- Guides a counterweight that slides inside an aluminium tube. One shoe sits on each end of the weight.
- Tube bore: 42 mm. Weight: 40 mm in diameter, 5.1 kg, with an M10 thread in the middle of each end.
- An M10 screw with a 34 mm washer closes each end, and a wire rope pulls on it.
- The tube can lean until the weight lies on its side: at most 25 N per shoe.
- Stroke about 1 m, at hand speed, many times an hour. It must be quiet and must not mark the tube.
- Dry, in the gallery. 400 a year.

Steel sliding in an aluminium tube would scratch it and rattle. An acetal disc at each end keeps the two apart and runs dry. With only 25 N on a shoe, wear is a minor matter.

The disc is 41.6 mm in diameter, 0.2 mm clear of the bore all round. It stands 0.8 mm proud of the weight, so the steel does not touch even when the shoe lies against one side.

It is 8 mm thick. The 34 mm washer backs most of its face, so the screw clamps it without dishing it. The hole is 11 mm, a normal clearance for M10. The outer edges are chamfered, 1 mm at one end and 0.5 mm at the other, to ride over any step in the tube.

The part is turned from bar and parted off.

CAD program (CadQuery, mm):

```python
"""Weight shoe."""

import cadquery as cq

GUIDE_D = 50
GUIDE_WALL = 4
SHOE_T = 8
CLEAR = {3: 3.4, 4: 4.5, 5: 5.5, 6: 6.6, 8: 9, 10: 11, 12: 13, 16: 17}

r = GUIDE_D / 2 - GUIDE_WALL - 0.2
result = (
    cq.Workplane("XY")
    .circle(r)
    .extrude(SHOE_T)
    .faces("<Z")
    .edges()
    .chamfer(0.5)
    .faces(">Z")
    .edges()
    .chamfer(1)
    .faces(">Z")
    .workplane(origin=(0, 0, SHOE_T))
    .hole(CLEAR[10])
)
```
